- Holds one end of the front grab bar, by which a crew lifts or drags a 205 kg firefighting robot.
- Datum: centre of the hull's rounded nose; ahead and up are positive.
- Hull nose: aluminium 5052 sheet, 6.35 mm thick, outside radius 112 mm.
- Grab bar: round aluminium 6061-T6, 22.2 mm, running across the robot with its centre 160 mm ahead and 66 mm up. It passes through the lug. Gloved hands need the space between bar and nose.
- The lug stands upright, 160 mm from the robot's middle.
- Load from the bar: 1.0 kN in the lug's own plane, jerks included, and 0.5 kN sideways.
- Rain, soot and fire water.
- 40 a year.

The bar's centre lies 61 mm off the hull, so a 1.0 kN jerk brings 61 N m to the root. I make the lug a flat plate, cut to the nose's 112 mm radius and welded there along 74 mm of arc. In its plane that root sees 7 MPa. The sideways pull decides the thickness: 0.5 kN × 61 mm on 9.53 mm plate gives 28 MPa, which suits welded 5052.

The same alloy as the hull avoids a mixed weld at the root. The bar is 6061, and 5356 filler joins it to the lug. A laser cuts the whole outline and the hole, with no bending or machining after it.

The plate narrows toward the bar, from 74 mm at the root to about 50 mm across the hole, but at least 9 mm of metal stands round the 22.5 mm hole. That hole is 0.3 mm over the bar, so the bar slides through both lugs before welding. The two outer corners are rounded to 16 mm, as hands and hoses pass there.

The part in OpenSCAD (millimetres):

```openscad
// Front lug, drawn lying flat: x ahead and y up from the centre of the hull's nose, z through the plate.

$fn = 360;

PLATE = 9.53;
HULL_R = 112;
FRONT_BAR = [160, 66];
BAR_D = 22.225;
LUG_EYE = 22;
CORNER_R = 16;
eps = 0.01;

// Holes down from a face at height top.
module drill(top, spots, diameter, depth) {
    for (spot = spots)
        translate([spot[0], spot[1], top - depth - eps])
            cylinder(d = diameter, h = depth + 2 * eps);
}

// Only the corners outside the hull are rounded.
module flat(outline) {
    difference() {
        hull() {
            offset(r = CORNER_R) offset(delta = -CORNER_R) polygon(outline);
            intersection() {
                polygon(outline);
                circle(HULL_R);
            }
        }
        circle(HULL_R);
    }
}

module lug(outline, bar) {
    difference() {
        linear_extrude(PLATE) flat(outline);
        drill(PLATE, [bar], BAR_D + 0.3, PLATE);
    }
}

x = FRONT_BAR[0];
z = FRONT_BAR[1];

lug([[100, 5], [x + LUG_EYE, z - LUG_EYE], [x + LUG_EYE, z + LUG_EYE + 2], [70, 75]], FRONT_BAR);
```
